- One half of a jaw that keeps a draw-out breaker's frame earthed while it moves. Two halves grip a copper bar from both sides.
- Datum: the bar's mid-plane, and the rear edge of the mounting block; distances run forward.
- Block: 0 to 36, 25 high, two M6 screws at 9 and 27. The halves meet there on the mid-plane.
- Bar: 22 high, 4 thick. Its rear tip is at 61 when connected and at 121 when isolated; contact must last until 129. Connected, the bar bends away at 157.
- Grip: 70 N. A fault current must not open the jaw.
- Conducting section: at least 44 mm², half the bar's 88.
- The bar can sit 1 mm off centre, and re-enters after removal.
- Room: 15 to each side of the mid-plane.
- Ship's switchboard, 45 °C air, vibration; 2,400 a year.

A sliding earth contact needs conductivity and lasting spring force in one piece. CuCr1Zr gives both; plain copper would relax. It is laser cut from 3 mm sheet, bent and silver plated.

The contact line lies at 136, so the bar still overlaps it by 15 mm when isolated and by 7 at the end of travel. From the block's edge that leaves a 100 mm arm. At 70 N the root sees 70 x 100 / (22 x 3² / 6) = 212 MPa. Bent to the shape in which it sits on the bar, a pair would stand 4.1 mm apart and not grip the 4 mm bar at all. So each half is bent further in, until its contact face lies 1.9 mm past the mid-plane. The bar's face, 2 mm out, springs it open by 3.9 mm, which is what 70 N deflects this arm, slot included, at 128 GPa.

Behind the contact the spring bows outward, which makes room for the bar's tip. In front it flares, so even an empty pair, closed on itself, opens to about 9 mm for a 4 mm bar.

A 3 mm slot splits the free end into two tongues, so a tilted bar still touches both. They keep 19 x 3 = 57 mm² of copper. Both halves carry current the same way, so a fault draws them together.

The part in CadQuery (millimetres):

```python
"""Earth spring. One half of a jaw that grips the breaker's earth bar with 70 N over the whole racking travel; a fault current draws the halves together.
Drawn as it is bent; in place the bar, or the other half, holds it further out. x = 0 is the bar's mid-plane; y runs to the rear, and the mounting block's rear edge is at y = 309."""

import math
import cadquery as cq

SIDES = (-1, 1)


def polar(centre, radius, angle):
    return centre[0] + radius * math.cos(math.radians(angle)), centre[1] + radius * math.sin(math.radians(angle))


def heading(a, b):
    return math.degrees(math.atan2(b[1] - a[1], b[0] - a[0]))


CLEAR = {3: 3.4, 4: 4.5, 5: 5.5, 6: 6.6, 8: 9, 10: 11, 12: 13.5}
CRADLE_IN = 279
EARTH_X = 264
EARTH_W = 22
EARTH_T = 4
EARTH_SPRING_T, EARTH_GRIP_Y, EARTH_ROOT_Y, EARTH_SPRING_SCREWS = 3, 172, (273, 309), (282, 300)
EARTH_SPRING_SET = 4  # so much further in is its tip bent than it sits on the bar, which gives the grip
EARTH_BLOCK_T = CRADLE_IN - EARTH_X - EARTH_SPRING_T


def turn_at(a, b, c):
    return (heading(b, c) - heading(a, b) + 180) % 360 - 180


def folded(thickness, radius, width, *path):
    """A sheet folded along its middle line, with an inner radius at each bend."""
    edges, bends = {}, []
    for side in SIDES:
        edge = [polar(path[0], thickness / 2, heading(*path[:2]) + 90 * side)]
        for a, b, c in zip(path, path[1:], path[2:]):
            turn = turn_at(a, b, c)
            corner = polar(b, thickness / 2 / math.cos(math.radians(turn / 2)), heading(a, b) + turn / 2 + 90 * side)
            edge.append(corner)
            bends.append((corner, radius if turn * side > 0 else radius + thickness))
        edges[side] = [*edge, polar(path[-1], thickness / 2, heading(*path[-2:]) + 90 * side)]

    sheet = (
        cq.Workplane("XY", origin=(0, 0, -width / 2))
        .polyline(edges[-1] + edges[1][::-1])
        .close()
        .extrude(width)
    )
    for (x, y), bend_radius in bends:
        sheet = sheet.edges("|Z").edges(cq.selectors.NearestToPointSelector((x, y, 0))).fillet(bend_radius)
    return sheet


seat, tip, (root, end) = EARTH_SPRING_T / 2, (EARTH_T + EARTH_SPRING_T) / 2, EARTH_ROOT_Y

piece = folded(
    EARTH_SPRING_T,
    6,
    EARTH_W,
    (seat, end),
    (seat, root - 4),
    (tip + 3, root - 22),
    (tip - EARTH_SPRING_SET, EARTH_GRIP_Y),
    (tip + 4 - EARTH_SPRING_SET, EARTH_GRIP_Y - 15),  # the bar turns the flare out by 1 more
)

slot_start, slot_end = EARTH_GRIP_Y - 20, root - 32
slot = (
    cq.Workplane("YZ", origin=(-EARTH_SPRING_SET, (slot_start + slot_end) / 2, 0))
    .rect(slot_end - slot_start, 3)
    .extrude(EARTH_BLOCK_T)
    .edges("|X")
    .fillet(1)
)

screws = (
    cq.Workplane("YZ")
    .pushPoints([(y, 0) for y in EARTH_SPRING_SCREWS])
    .circle(CLEAR[6] / 2)
    .extrude(EARTH_SPRING_T)
)

result = piece.cut(slot).cut(screws)
```
